A rope winch has to sit on top of a crane's boom, a steel tube 50 mm wide, but its base is far wider than the tube. The base measures 152 x 80 mm and has two M8 threads, 60 mm either side of the boom's centre line, entered from below. The rope pulls along the boom with up to 1,400 N, 16 mm above the base. On the motor's side, 150 mm from the centre line, a small bracket for the motor leads needs an M6 through bolt. Upright plates flank the tube 26 to 34 mm from its centre and, beneath the winch, come within 3.7 mm of the level of its top face when the boom is raised. Expect rain and vibration. 150 are needed each year.

The plate must reach past the tube on both sides and still keep the winch low. Flat S235 of 5 mm, laser-cut and welded to the tube's top, does that and still clears the upright plates by nearly 3 mm at worst.

The rope's pull tries to tip the winch over its front edge, 40 mm from the bolts: 1,400 x 16 / 40 = 560 N, or 280 N on each bolt. A bolt stands 35 mm outside the tube, so the 84 mm wide plate bends there with 28 MPa.

The plate runs from 100 mm on one side to 180 on the other. The longer arm is there for the lead bracket, which gets a 6.6 mm hole at 150 mm. Two 9 mm holes at 60 mm take the winch bolts. They lie outside the upright plates, so a spanner reaches them from below. Corners are rounded to 6 mm.

CAD program (build123d, mm):

```python
"""Winch plate."""

from build123d import *

WINCH_PLATE_X, WINCH_PLATE_L, WINCH_PLATE_T, WINCH_BOLT_X = (-100, 180), 84, 5, 60
EYE_SCREW_X = 150
CLEAR = {3: 3.4, 4: 4.5, 5: 5.5, 6: 6.6, 8: 9, 10: 11, 12: 13.5}

with BuildPart() as plate:
    with BuildSketch():
        with Locations((sum(WINCH_PLATE_X) / 2, 0)):
            RectangleRounded(WINCH_PLATE_X[1] - WINCH_PLATE_X[0], WINCH_PLATE_L, 6)
        with GridLocations(2 * WINCH_BOLT_X, 0, 2, 1):
            Circle(CLEAR[8] / 2, mode=Mode.SUBTRACT)
        with Locations((EYE_SCREW_X, 0)):
            Circle(CLEAR[6] / 2, mode=Mode.SUBTRACT)
    extrude(amount=WINCH_PLATE_T)

result = plate.part
```
